- Underside of a carry handle's grip: the fingers pull up on it with jerks of 90 N.
- It lies under a flat steel strip, 22 mm wide and 3 mm thick, and meets an upper half at the strip's mid-thickness. The seam's outline is 117 x 28 mm.
- The upper half has two bosses, 34 mm either side of the middle. They come down through the strip and end level with its lower face. Each has a 2.4 mm hole, 7.1 mm deep.
- Two 2.9 x 8 mm tapping screws with 5.5 mm heads join the halves from below. Their heads must not touch the hand.
- Gloves, rain and sun.
- 50,000 a year.

Polypropylene is tough and cheap, and it moulds well as a thin shell. Plain, it turns brittle in the sun, so the grade must be a black one, stabilised against UV. The half is 7 mm deep with 2 mm walls, open at the seam where the mould parts. Its lower long edges are rounded to 5.5 mm for the fingers.

A slot 22.6 mm wide and 1.5 mm deep takes half the strip's thickness. Five ribs, 23 mm apart, bear on the strip, so the pull does not rest on the screws.

At each screw a 9 mm boss reaches the strip. A 6.2 mm recess, 4 mm deep, hides the head and leaves 1.5 mm of plastic under it. An 8 mm screw then enters the upper boss by 6.5 mm and stops 0.6 mm short of the bottom.

The model, in FreeCAD:

```python
"""Lower grip."""

import math

import FreeCAD as App
import Part
from FreeCAD import Vector

SIDES = (-1, 1)
DRAFT = 1
BLEND = 0.5
STRIP_W = 22
STRIP_T = 3
GRIP_L, GRIP_W, GRIP_H, GRIP_R = 117, 28, 14, 5.5
GRIP_SCREWS, GRIP_RECESS = [(s * 34, 0) for s in SIDES], 6.2
GRIP_WALL, GRIP_SEAT, GRIP_BOSS_D, GRIP_PLAY = 2, 3, 9, 0.6
RIB, RIBS, RIB_PITCH = 1.2, 5, 23
SCREW_HOLE = 3.4


def drafted_block(length, width, height, draft, up=True):
    """Block centred on the origin that narrows as it rises, or as it hangs down."""
    x, y = length / 2, width / 2
    inset = height * math.tan(math.radians(draft))
    wedge = Part.makeWedge(
        -x, 0, -y, inset - y, inset - x,
        x, height, y, y - inset, x - inset,
    )
    return wedge.rotated(Vector(0, 0, 0), Vector(1, 0, 0), 90 if up else -90)


def drafted_pins(places, d, z, depth):
    """Round pins that narrow from z downwards."""
    r = d / 2
    tip = r - depth * math.tan(math.radians(DRAFT))
    return [Part.makeCone(r, tip, depth, Vector(x, y, z), Vector(0, 0, -1)) for x, y in places]


def grip_body(less):
    height = GRIP_H / 2 - less
    body = drafted_block(GRIP_L - 2 * less, GRIP_W - 2 * less, height, 2 * DRAFT)
    long_edges = [
        e for e in body.Edges
        if e.BoundBox.ZMin > height - 0.01 and e.BoundBox.YLength < 0.01
    ]
    body = body.makeFillet(GRIP_R - less, long_edges)
    end_edges = [e for e in body.Edges if e.BoundBox.XLength < 1 and e.BoundBox.ZMax > 0.01]
    return body.makeFillet(2 * BLEND, end_edges)


def grip_shell():
    """Half of the grip, standing on its seam, with ribs that bear on the strip."""
    roof = GRIP_H / 2 - GRIP_WALL
    rib = drafted_block(RIB, GRIP_W - 2 * GRIP_WALL, roof - STRIP_T / 2, DRAFT, up=False)
    ribs = [
        rib.translated(Vector((i - (RIBS - 1) / 2) * RIB_PITCH, 0, roof))
        for i in range(RIBS)
    ]
    strip_w = STRIP_W + GRIP_PLAY
    strip = Part.makeBox(GRIP_L, strip_w, STRIP_T, Vector(-GRIP_L / 2, -strip_w / 2, -STRIP_T / 2))
    return grip_body(0).cut(grip_body(GRIP_WALL)).fuse(ribs).removeSplitter().cut(strip)


roof = GRIP_H / 2 - GRIP_WALL
bosses = drafted_pins(GRIP_SCREWS, GRIP_BOSS_D, roof, roof - STRIP_T / 2)
recesses = drafted_pins(GRIP_SCREWS, GRIP_RECESS, GRIP_H / 2, GRIP_H / 2 - GRIP_SEAT)
holes = [Part.makeCylinder(SCREW_HOLE / 2, GRIP_H, Vector(x, y, 0)) for x, y in GRIP_SCREWS]

grip = grip_shell().fuse(bosses).removeSplitter()
# the rims where the bosses meet the roof
rims = [
    e for e in grip.Edges
    if isinstance(e.Curve, Part.Circle)
    and abs(e.CenterOfMass.y) < 0.01
    and abs(e.CenterOfMass.z - roof) < 0.01
]
result = grip.makeFillet(BLEND, rims).cut(recesses).cut(holes).removeSplitter()
Part.show(result)
```
